We need the ring between a robot joint and the link that carries it. Take z = 0 at the link's face, rearward positive. The link has a 57 mm bore and a 7 mm wall, and must be centred. Its eight M3 screws pass on a 64 mm circle, the first at 20°, and clamp with about 2 kN each; the joint's peak torque is 36 N m. Behind, at z 3, stands a hardened bearing race, 70 mm outside, with a 58.5 mm bore down to z 5.2. A 2 mm dowel stands 1.5 mm proud of it on the 64 mm circle at -2.5°. A 54 mm flange turns through the middle, back to z 1.5. A 50 x 56 x 3 mm lip seal must sit from z 2 to 5. The front is open to dust and splashes. Yearly need: 500.

Three diameters do the work. A 57 mm collar, 7 mm long, centres the link over its full wall. A 70 x 3 mm rim takes the clamping. A spigot enters the race with 0.09 mm of interference. If the steel did not give, that would strain the aluminium by 0.15%, about 106 MPa, well under the yield of 6061-T6.

The collar's 54.6 mm bore leaves 0.3 mm round the turning flange, a narrow gap that keeps coarse dirt off the seal. The seal sits in a 56 mm bore against a shoulder at z 2, which leaves a spigot wall of 1.3 mm.

Spigot, seal seat and rim are turned in one chucking, so the lip runs true to the bearing. The eight holes are 3.5 mm with broken mouths. A blind 2.1 mm hole, 2 mm deep, takes the dowel and clocks the ring. It is black anodised.

CAD program (build123d, mm):

```python
"""Mounting ring."""

import math
from build123d import *

EDGE, LEAD, SMALL = 0.5, 0.3, 0.2  # chamfers: outer edges, lead-ins, narrow steps
CLEAR_M3 = 3.5
RIM_D = 70
MOUNT_PCD, MOUNT_HOLES, MOUNT_ANGLE = 64, 8, 20
HALF_PITCH = 180 / MOUNT_HOLES
RING_BACK, COLLAR_D, COLLAR_BORE, COLLAR_FACE = 3, 57, 54.6, -7
RING_SPIGOT_D, RING_SPIGOT_END, RING_PRESS = 58.5, 5, 0.09
DOWEL_HOLE = 2.1
DOWEL_DEPTH = 2
OUTPUT_SEAL_D = 56
OUTPUT_SEAL_Z = 2
RING_SECTION = [
    (COLLAR_BORE, COLLAR_FACE, SMALL), (COLLAR_D, COLLAR_FACE, LEAD), (COLLAR_D, 0), (RIM_D, 0, EDGE), (RIM_D, RING_BACK, SMALL),
    (RING_SPIGOT_D + RING_PRESS, RING_BACK), (RING_SPIGOT_D + RING_PRESS, RING_SPIGOT_END, LEAD), (OUTPUT_SEAL_D, RING_SPIGOT_END, LEAD),
    (OUTPUT_SEAL_D, OUTPUT_SEAL_Z), (COLLAR_BORE, OUTPUT_SEAL_Z)]


def chamfered(section):
    """The corners of a half section as radius and z, a list for each, with its chamfer worked out."""
    points = [Vector(corner[0] / 2, corner[1]) for corner in section]
    out = []
    for k, (corner, here) in enumerate(zip(section, points)):
        ways = [(points[(k + step) % len(points)] - here).normalized() * corner[2] for step in (-1, 1)] if len(corner) > 2 else [Vector()]
        out.append([((here + way).X, (here + way).Y) for way in ways])
    return out


def half_section(section):
    with BuildSketch(Plane.XZ) as sketch:
        with BuildLine():
            Polyline([point for corner in chamfered(section) for point in corner], close=True)
        make_face()
    return sketch.sketch


def circle_of(pcd, count, start=0):
    return [(pcd / 2 * math.cos(math.radians(start + 360 * k / count)), pcd / 2 * math.sin(math.radians(start + 360 * k / count))) for k in range(count)]


def discs(places, d, z):
    with BuildSketch(Plane.XY.offset(z)) as sketch:
        with Locations(*places):
            Circle(d / 2)
    return sketch.sketch


MOUNTS = circle_of(MOUNT_PCD, MOUNT_HOLES, MOUNT_ANGLE)
DOWEL_AT = circle_of(MOUNT_PCD, 1, MOUNT_ANGLE - HALF_PITCH)[0]

with BuildPart() as ring:
    revolve(half_section(RING_SECTION), Axis.Z)
    with Locations(*[Pos(x, y, 0) * Rot(180, 0, 0) for x, y in MOUNTS]):
        CounterSinkHole(CLEAR_M3 / 2, CLEAR_M3 / 2 + LEAD, RING_BACK, 90)
    extrude(discs([DOWEL_AT], DOWEL_HOLE, RING_BACK), -DOWEL_DEPTH, mode=Mode.SUBTRACT)

result = ring.part
```
